- One of two side plates that carry a drone's retracting leg and guide the nut that swings it.
- Datum: the leg's pivot; x outward, z up.
- Pivot: a bush of 5.95 mm outside diameter.
- The nut's 5 mm pin travels level at z = 11, from x = -8.75 to 8.75.
- A motor bracket between the two plates has 3.1 mm cross holes at x = -45 and -25, z = 0.
- Above, a flat hub plate at z = 19 has 3.4 mm holes at x = -46 and -17, over the cheek's mid-plane. Screws reach 5 mm below it. At x = 7, 3.8 mm outward of that mid-plane, another screw's head, 5.7 mm across, hangs 1.65 mm below the plate, and the cheek must pass under it.
- The leg's 30 mm collar starts 17 mm from the pivot and swings from 13° off vertical to level.
- Landing load on one cheek: pin 260 N upward at x = 8.75; pivot 320 N outward and 190 N down.
- 100 a year, used outdoors.

The pin's track and the pivot must agree, so one milled 6061 plate holds both, cut from the same side in one clamping. It is 6 mm thick, which leaves 1.5 mm each side of the M3 threads in its top edge. Those threads are 7 mm deep and tapped in a jig.

The slot is 5.1 mm wide for the 5 mm pin, and its ends stop the leg. Landing pushes the pin up against the 2.45 mm web above the slot, close to its end. There 260 N x 2.55 mm / 6.0 mm³ gives about 110 MPa, against a yield of 276 MPa.

The outer edge stops at x = 15, so the raised collar clears it by 2 mm. Below the pivot the outline is rounded and keeps at least 4 mm of metal round the reamed 6 mm bore. The bolt holes are 3.1 mm, close on M3, to hold the bracket in line. An 18 x 8 mm window lies behind the slot.

CAD program (CadQuery, mm):

```python
"""Retract cheek."""

import math
import cadquery as cq

PITCH = {1.6: 0.35, 2: 0.4, 2.5: 0.45, 3: 0.5, 4: 0.7, 5: 0.8, 6: 1, 8: 1.25}
TAP_DEPTH = 7  # blind M3 threads
PIN_HOLE = 3.1  # close fit for M3
LEG_SWING = 77
SCREW_Z = 11
NUT_X = SCREW_Z * math.tan(math.radians(LEG_SWING / 2))
PIN_SLOT = 5.1
CHEEK_T = 6
CHEEK_TOP = 19
CHEEK_OUTLINE = [(-52, CHEEK_TOP, 1), (-52, -4, 3), (-12, -4, 5), (0, -10, 8), (15, 3, 5), (15, 16, 3), (-2, 16, 3), (-5, CHEEK_TOP, 1)]
CHEEK_WINDOW = (-31.5, 10, 18, 8)  # centre, length, height
CHEEK_SCREWS, CHEEK_BOLTS = (-46, -17), (-45, -25)
BUSH_D = 6

cheek = (
    cq.Workplane("XZ")
    .polyline([p[:2] for p in CHEEK_OUTLINE])
    .close()
    .extrude(CHEEK_T / 2, both=True)
)
for u, v, radius in CHEEK_OUTLINE:
    cheek = cheek.edges(cq.selectors.NearestToPointSelector((u, 0, v))).fillet(radius)

slot = (
    cq.Workplane("XZ")
    .center(0, SCREW_Z)
    .slot2D(2 * NUT_X + PIN_SLOT, PIN_SLOT)
    .extrude(CHEEK_T, both=True)
)
window = (
    cq.Workplane("XZ")
    .center(*CHEEK_WINDOW[:2])
    .slot2D(*CHEEK_WINDOW[2:])
    .extrude(CHEEK_T, both=True)
)
pivot = cq.Workplane("XZ").circle(BUSH_D / 2).extrude(CHEEK_T, both=True)
bolts = (
    cq.Workplane("XZ")
    .pushPoints([(x, 0) for x in CHEEK_BOLTS])
    .circle(PIN_HOLE / 2)
    .extrude(CHEEK_T, both=True)
)
cheek = cheek.cut(slot).cut(window).cut(pivot).cut(bolts)

screws = [(x, 0) for x in CHEEK_SCREWS]
cheek = (
    cheek.faces(">Z")
    .workplane(origin=(0, 0, CHEEK_TOP))
    .pushPoints(screws)
    .hole(3, TAP_DEPTH)
    .faces(">Z")
    .workplane(origin=(0, 0, CHEEK_TOP))
    .pushPoints(screws)
    .hole(3 - PITCH[3], TAP_DEPTH + 3 * PITCH[3])
)

result = cheek
```
